The flight controller of a drone measures motion, so it floats on soft rubber balls inside the body. It needs a tray between itself and the balls. Datum: the tray's centre.

- Controller: 54 x 39 x 17 mm, 40 g, flat underneath, held by double-sided tape.
- Balls: four, centred on a rectangle of 65 x 28 mm. Each buttons into a 5 mm hole in a 2 mm panel, and its head above the panel is 7.5 mm across. Each gives 0.15 N/mm.
- The rotors shake the body at 28 turns a second and above. The floating mass should swing well below that.
- Free room in plan: 84 x 45 mm, including movement.
- The controller contains a compass.
- 20 a year.

Here the tray's weight is part of the spring system. Four balls give 0.6 N/mm, and with about 50 g on them they swing at √(600/0.05)/2π = 17 Hz, well under 28. The tray may therefore be light, but it must not flex. It also has to be non-magnetic beside the compass.

I rout it from 2 mm phenolic laminate, the thickness that the balls button into. At twenty a year a routed outline needs no tooling. The tray weighs about 8 g.

It measures 76 by 40 mm, with 5 mm corners. The width just covers the controller's 39 mm, so the tape has its full face. The length leaves 3 mm of material outside each 5 mm hole. The balls' heads then clear the controller's ends by 1.75 mm. In the free room, 4 mm remain at each end and 2.5 mm at each side for the tray to move.

The model, in build123d:

```python
"""Controller tray, centred in plan; its underside lies at z = 0."""

from build123d import *

QUADRANTS = [(-1, -1), (1, -1), (1, 1), (-1, 1)]  # near left, near right, far right, far left
SHEET = 2
PILOT_TRAY = (76, 40)
DAMPER_PITCH = (65, 28)
DAMPER_NECK = 5


def grid(pitch, centre=(0, 0)):
    return [(centre[0] + sx * pitch[0] / 2, centre[1] + sy * pitch[1] / 2) for sx, sy in QUADRANTS]


with BuildPart() as tray:
    with BuildSketch():
        RectangleRounded(*PILOT_TRAY, 5)
        with Locations(*grid(DAMPER_PITCH)):
            Circle(DAMPER_NECK / 2, mode=Mode.SUBTRACT)
    extrude(amount=SHEET)

result = tray.part
```
